In the front skirt of a mobile robot, a 2 mm aluminium wall, there is a window 36 mm wide and 27 mm high that has to be closed from behind before the skirt is fitted. Four M3 screws come through the skirt at 46 x 31 mm about the window's centre, and a scanner's case stands 12 mm behind the skirt's inner face. Only knocks from a hand or a box reach it; 300 are required each year.

The lid sits behind the wall, so a knock presses on its middle and pulls at the screws. It must also hold its own threads, so that the screws can be tightened later, when nobody can hold nuts in the 12 mm behind it.

I laser-cut it from 5052 sheet, 3 mm thick, and tap four M3 holes in it; that gives six pitches of thread. With 2 mm sheet there would be only four.

The plate is 58 x 43 mm, which leaves 6 mm from each screw's centre to the edge and overlaps the window by 11 mm at the sides and 8 mm above and below. The corners are rounded to 3 mm. Powder coating matches it to the skirt, since its middle shows through the window.

The part in FreeCAD (millimetres):

```python
"""Square hatch. Blanks the skirt's window from behind, in front of the scanner's case."""

import FreeCAD as App
import Part
from FreeCAD import Vector

HATCH_PITCH = (46, 31)
HATCH_T = 3
SIDES = (-1, 1)  # both ways from the middle, along x and along y


def corners(pitch, z=0):
    return [Vector(i * pitch[0] / 2, j * pitch[1] / 2, z) for i in SIDES for j in SIDES]


def drill(piece, places, d, depth):
    """Holes in the piece, each down the z axis from its place."""
    return piece.cut([Part.makeCylinder(d / 2, depth, p - Vector(0, 0, depth)) for p in places])


length, width = HATCH_PITCH[0] + 12, HATCH_PITCH[1] + 12
hatch = Part.makeBox(length, width, HATCH_T, Vector(-length / 2, -width / 2, -HATCH_T))
hatch = hatch.makeFillet(3, [e for e in hatch.Edges if e.BoundBox.ZLength > HATCH_T / 2])
hatch = drill(hatch, corners(HATCH_PITCH), 3, HATCH_T)

result = hatch
Part.show(result)
```
